A stop button in the lid of a small classroom drone needs a glowing rim that shows the craft's state. This piece brings the light up from the circuit board and also keeps the button from falling out.

Origin: centre of the button, z 0 on the lid's underside, y along the button.

- Lid: 1.0 mm thick, with a round-ended opening 14.4 x 8.4 mm. The piece goes in from below and mustn't stand above the lid.
- Button: round-ended, 11.4 x 5.4 mm, sliding along z. Its flange, 12.8 x 6.8 mm, rests at z -1.2 against this piece, pushed up by a switch of 1.6 N.
- Two LEDs at y ±7.5 on a board whose face is at z -9.0; keep the last 1 mm above the board free.
- 3,000 a year.

The piece must carry light, so it is polycarbonate, moulded in one with its two light pipes.

The pipes are 1.6 mm across at their tips and stand over the LEDs at y ±7.5, ending 1.2 mm above the board. They thicken slightly toward the flange so that they draw from the core.

A flange of 17.0 x 11.0 mm, 1.2 mm thick, lies under the lid and gives the glue its area. The raised rim enters the opening with 0.1 mm a side and ends 0.4 mm below the lid's top.

The inner opening is 11.8 x 5.8 mm. That gives the button 0.2 mm a side to slide and leaves a lit rim 1.2 mm wide. It also overlaps the button's flange by 0.5 mm all round, which stops the button at the top of its travel.

The model, in FreeCAD:

```python
"""Light ring. Heights are the craft's own: the lid's underside, z 0 in the brief, is at z 29.8 here."""

import math
import FreeCAD as App
import Part
from FreeCAD import Vector

DRAFT = 0.5
PLAY = 0.1  # a side, between mouldings
TOP_Z = 30.8
LID_T = 1.0
BUTTON_L = 11.4
BUTTON_W = 5.4
LIGHT_L = 14.4
LIGHT_W = 8.4
LIGHT_SUNK = 0.4
BUTTON_PLAY = 0.2
LIGHT_FLANGE, LIGHT_FLANGE_T, PIPE_Y, PIPE_D, PIPE_GAP = 1.3, 1.2, 7.5, 1.6, 1.2  # two light pipes stand over the LEDs
FLIGHT_Z = 19.8
FLIGHT_T = 1.0
FLIGHT_TOP = FLIGHT_Z + FLIGHT_T
CEILING_Z = TOP_Z - LID_T


def lean(height, angle=DRAFT):
    return height * math.tan(math.radians(angle))


def pin(d, z0, z1, y):
    """A round boss or core pin, d across at z1 and growing toward its root at z0."""
    height = z0 - z1
    return Part.makeCone(d / 2, d / 2 + lean(height), height, Vector(0, y, z1))


def oblong(length, width, z, height):
    """A slot that lies along y."""
    r = width / 2
    y = length / 2 - r
    wire = Part.Wire([
        Part.LineSegment(Vector(r, -y, z), Vector(r, y, z)).toShape(),
        Part.Arc(Vector(r, y, z), Vector(0, y + r, z), Vector(-r, y, z)).toShape(),
        Part.LineSegment(Vector(-r, y, z), Vector(-r, -y, z)).toShape(),
        Part.Arc(Vector(-r, -y, z), Vector(0, -y - r, z), Vector(r, -y, z)).toShape(),
    ])
    return Part.Face(wire).extrude(Vector(0, 0, height))


LIGHT_Z = CEILING_Z - LIGHT_FLANGE_T

ring = oblong(LIGHT_L + 2 * LIGHT_FLANGE, LIGHT_W + 2 * LIGHT_FLANGE, LIGHT_Z, LIGHT_FLANGE_T)
ring = ring.fuse(oblong(LIGHT_L - 2 * PLAY, LIGHT_W - 2 * PLAY, CEILING_Z, LID_T - LIGHT_SUNK))
ring = ring.cut(oblong(BUTTON_L + 2 * BUTTON_PLAY, BUTTON_W + 2 * BUTTON_PLAY, LIGHT_Z, 3))
ring = ring.multiFuse([pin(PIPE_D, LIGHT_Z, FLIGHT_TOP + PIPE_GAP, y) for y in (PIPE_Y, -PIPE_Y)])

result = ring.removeSplitter()
Part.show(result)
```
